Please design the wall that closes one cut corner of a spacecraft's equipment bay. It keeps sun and debris out and comes off for service.

Datum is the middle of the corner's flat face. The face is 210.7 mm wide between the neighbouring walls' edges and 630 high from floor to deck. Deck and floor each offer two M4 threads, 10 deep, at 70 either side of the middle and 304 above or below it. Nothing supports the wall between them. A post stands 50 behind the face and must not be touched. Nor must the solar panel's lead, 4 thick, which at two of the craft's four corners passes behind one side edge of the wall at mid height, 20 behind the face.

The wall carries only its own weight, at 10 g in any direction during launch. Afterwards it sees vacuum and wide temperature swings. We need 16 a year.

The wall carries nothing but itself, so a flat sheet will do if it stays off the post and the solar lead. I have drawn it in 3 mm 5052-H32, laser cut to 210.0 × 630 and painted. Four 4.5 mm holes on 140 × 608 match the threads and leave some play for the bay's build errors. A sheet that filled the whole 210.7 between its neighbours would lose that play sideways and bind once painted. At 210.0 wide it has 0.35 a side.

Held only at top and bottom, the sheet acts as a strip 608 long. At 10 g its load is 789 N/m², which bends it to 24 MPa, well under the alloy's yield of about 190. It sags about 9 mm. The post is 50 away, but the solar lead only 20, which leaves 11 mm to the lead. The strip rings at only about 19 Hz, so vibration may add to that sag; a shaker test must show that it does not use up the 11 mm. Each wall weighs 1.06 kg. Sheet of 2 mm would save 0.35 kg of that, but it would sag 20 mm, and its cut edge would reach the lead.

The part in CadQuery (millimetres):

```python
"""Corner wall."""

import math
import cadquery as cq

CLEARANCE = {3: 3.4, 4: 4.5, 5: 5.5, 6: 6.6, 8: 9, 10: 11}
BUS_HALF = 665
BUS_HEIGHT = 630
WALL_T = 2  # of the neighbouring walls
PANEL_HALF = BUS_HALF - WALL_T
PANEL_FLAT = 514  # half the width of a main wall
CORNER_WIDTH = (PANEL_HALF - PANEL_FLAT) * math.sqrt(2)
SKIN_T, CORE_T = 1, 20  # deck, floor and webs are honeycomb panels
PANEL_T = CORE_T + 2 * SKIN_T
CORNER_SCREW = 70
CORNER_T = 3  # 2 mm sheet would sag onto the solar panel's lead at launch
CORNER_GAP = 0.35  # to the neighbouring wall on either side, for paint and play

WALL_EDGE = (BUS_HEIGHT - PANEL_T) / 2

result = (
    cq.Workplane("XY")
    .box(CORNER_WIDTH - 2 * CORNER_GAP, BUS_HEIGHT, CORNER_T, centered=(True, True, False))
    .faces(">Z")
    .workplane(origin=(0, 0, CORNER_T))
    .rect(2 * CORNER_SCREW, 2 * WALL_EDGE, forConstruction=True)
    .vertices()
    .hole(CLEARANCE[4])
)
```
